When a child twists a toy's leg, the leg should click round its hub instead of breaking, and click home in one position only. This wheel is fixed to the hub; the leg turns round it and carries a wedge-pointed plunger that presses radially on its rim with 15 N at rest, rising by 25 N for each millimetre. The hub offers a 5 mm square that runs from 27.0 to 32.5 mm from the toy's centreline and widens slightly inward; the leg leaves a round space of 13.25 mm. The leg should let go at about 0.4 N m. Each toy has four, so 400,000 are needed a year, and they run without grease.

One home position means one notch; more would let a leg lock in a wrong pose. The wheel is 13 mm across, the most that turns freely in the leg, because a larger radius gives more torque from the same spring.

The notch is a V, 0.9 mm deep, with flanks 55 degrees to the plunger's way. At the rim the plunger presses with about 36 N, which gives 36 × 6.5/tan 55° = 0.16 N m without friction. Friction on flank and guide should bring it near 0.4 N m, and that must be tested.

Acetal moulds cheaply and slides dry. The wheel uses the square's full 5.5 mm length, so 0.4 N m presses its sides with only about 9 MPa. The hole is 5.1 mm and tapers with the hub. About 2 mm of material remains between it and the notch.

The model, in CadQuery:

```python
"""Star wheel. It sits on a hub's square and carries the leg. A forced leg clicks in again at this one notch only."""

import math
import cadquery as cq

DRAFT = 0.6
HUB_FLAT = 5
HUB_SQUARE_Y = 27
HUB_END = 32.5
STAR_R, NOTCH_DEEP, NOTCH_FLANK = 6.5, 0.9, 55  # the angle of each flank to the plunger's way


def tan(degrees):
    return math.tan(math.radians(degrees))


length = HUB_END - HUB_SQUARE_Y
base = cq.Workplane("XY", origin=(0, 0, HUB_SQUARE_Y))

notch = (
    base.moveTo(STAR_R - NOTCH_DEEP, 0)
    .line(1, -tan(NOTCH_FLANK))
    .line(0, 2 * tan(NOTCH_FLANK))
    .close()
    .extrude(length)
)

# the square is HUB_FLAT + 0.1 wide at HUB_END and widens towards HUB_SQUARE_Y
widening = length * tan(DRAFT)
square_width = HUB_FLAT + 0.1 + 2 * widening
square = (
    cq.Sketch()
    .rect(square_width, square_width, angle=45)
    .vertices()
    .fillet(0.4 + widening)
    .reset()
)
socket = base.placeSketch(square).extrude(length, taper=DRAFT)

wheel = base.circle(STAR_R).extrude(length).cut(notch).cut(socket)

result = wheel
```
